On a turning welding fixture, a post holds the work above a short welded pedestal. This piece bridges the pedestal's two uprights and carries the post.

- Uprights: steel plates 20 mm thick and 100 mm deep, outer faces 114 mm apart, joined to this piece's underside.
- Post, on the centre between them: a 55 mm shoulder sits on top, and a shank of 20.03 mm diameter and 17 mm length goes down into this piece. A bolt with a 28 mm washer pulls the shank from below.
- Load: 2,360 N straight down, or 86 N m of tipping when a part is set down off centre.
- The post must stand true to the turning axis, although the pedestal is welded.
- 350 A of welding current passes through.
- 12 a year.

This is a plain bridge: S235 plate, laser cut to 114 × 100 mm so that its edges finish flush with the uprights. That leaves no ledge for a fillet outside, so it is welded from within: a 6 mm fillet under the plate along each upright's inner face.

The finished thickness is 18 mm, 1 mm more than the shank's length. The washer then bears on the plate, not on the shank's end, and the bolt really draws the post's shoulder down. Across the 74 mm between the uprights, 2,360 N gives 2,360 × 74 / 4 = 44 N m; over the 80 mm of metal beside the bore that is 10 MPa. The stiffness helps against tipping.

Welding will pull the plate out of true, so the top is faced and the 20 mm bore reamed only after the pedestal is welded. The shank is 0.03 mm larger than the bore and is pressed in, with a small chamfer to start it.

The model, in FreeCAD:

```python
"""Stool top."""

import FreeCAD as App
import Part
from FreeCAD import Vector

CHAMFER = 0.5
STOOL_T = 18
STOOL_BORE = 20
STOOL_W = 114
STOOL_D = 100

part = Part.makeBox(STOOL_W, STOOL_D, STOOL_T, Vector(-STOOL_W / 2, -STOOL_D / 2, 0))
part = part.cut(Part.makeCylinder(STOOL_BORE / 2, STOOL_T + 2, Vector(0, 0, -1)))

# a reamed hole has a lead-in
mouth = [e for e in part.Edges if isinstance(e.Curve, Part.Circle) and e.CenterOfMass.z > STOOL_T / 2]
part = part.makeChamfer(CHAMFER, mouth)

result = part
Part.show(result)
```
